Joins a console's support arm to the side of a machine bed.

Origin at the cable passage; u to the rear, v up.

- Bed side: a flat steel pad from u = -30 to 165 and v = -94 to 28. It has M10 threads at u = 80 and 142, v = -74 and -4.
- Arm: a 100 mm square steel tube with a 4 mm wall. It meets this part at 40 degrees off square, running outward and to the front, away from the threads, so its end covers 130.5 mm along u and 100 mm along v, centred on u = -17, v = 30. The joint is permanent.
- Three cables of 11, 7 and 5 mm run from the bed into the tube at the origin, in a sleeve of 30 mm outside diameter.
- Load: up to 1.5 kN in a screw, when someone leans on the console.
- The screws are tightened from outside with the arm in place.
- 120 a year.

The tube's end covers the space around the cable passage, so the screws have to sit beside it. That makes the plate an offset shape: one part carries the tube, the other reaches back and down to the four screws.

It is cut by laser from 10 mm S235, which welds to the tube; the odd outline needs no further work. Around the tube the plate stands out 7 mm for the weld. Toward the rear it follows the pad's edges, and sloping edges above and below join the two parts.

The nearer screws lie 31 mm from the tube, which leaves room for heads and key. The others lie 93 mm away. The tube holds the plate over only 100 mm of its height, a section of 100 x 10² / 6 = 1,670 mm³. Even with 1.5 kN in all four, the plate bends at the tube's edge with 375,000 / 1,670 = 225 MPa, just below the steel's 235 MPa.

The screw holes are 11 mm for M10. The 32 mm hole opens inside the tube, so the cables stay hidden.

CAD program (build123d, mm):

```python
"""Arm flange."""

from math import cos, radians, sin
from build123d import *

DOWN = (0, 0, -1)
ORIGIN = [(0, 0, 0)]
CLEAR = {3: 3.4, 4: 4.5, 5: 5.5, 6: 6.6, 8: 9, 10: 11, 12: 13.5}  # ISO 273 medium
SHEET = 1.5
BASE_W = 1000
FRAME_X = BASE_W / 2 - SHEET
TUBE = 100
DRAIN_HOLE = 32
POST_X = -715
ARM_ANGLE = 40
ARM_Z = 509
ARM_PAD_T, ARM_PLATE_T, ARM_PAD_YS, ARM_PAD_ZS = 12, 10, (150, 345), (385, 507)
ARM_BOLTS, ARM_WAY, ARM_WAY_D = [(y, z) for y in (260, 322) for z in (405, 475)], (180, 479), DRAIN_HOLE
ARM_L = (-FRAME_X - ARM_PAD_T - ARM_PLATE_T - POST_X) / cos(radians(ARM_ANGLE))


def span(size, middle=0):
    return middle - size / 2, middle + size / 2


def shifted(points, by):
    return [tuple(a + b for a, b in zip(p, by)) for p in points]


def spots(points, out):
    """A place at each point, with z along out."""
    return [Plane(p, z_dir=out).location for p in points]


def prism(plane, outline, depth, r=0, mode=Mode.ADD, taper=0):
    """An anticlockwise outline, extruded."""
    with BuildSketch(plane) as sketch:
        Polygon(*outline, align=None)
        if r:
            fillet(sketch.vertices(), r)
    extrude(sketch.sketch, depth, mode=mode, taper=taper)


def hole(points, out, d, depth):
    """Holes into a face that looks along out."""
    with Locations(*spots(points, out)):
        Cylinder(d / 2, depth, align=(Align.CENTER, Align.CENTER, Align.MAX), mode=Mode.SUBTRACT)


front, rear = span(TUBE / cos(radians(ARM_ANGLE)) + 14, ARM_L * sin(radians(ARM_ANGLE)))
(low, top), end, heel = span(TUBE + 14, ARM_Z), ARM_PAD_YS[1], ARM_PAD_ZS[0]
outline = [(front, low), (rear - 40, low), (rear, heel), (end, heel), (end, ARM_PAD_ZS[1]), (rear, top), (front, top)]
with BuildPart() as p:
    prism(Plane.XY, shifted(outline, (-ARM_WAY[0], -ARM_WAY[1])), ARM_PLATE_T, 5)
    hole([(y - ARM_WAY[0], z - ARM_WAY[1], 0) for y, z in ARM_BOLTS], DOWN, CLEAR[10], ARM_PLATE_T)
    hole(ORIGIN, DOWN, ARM_WAY_D, ARM_PLATE_T)

result = p.part
```
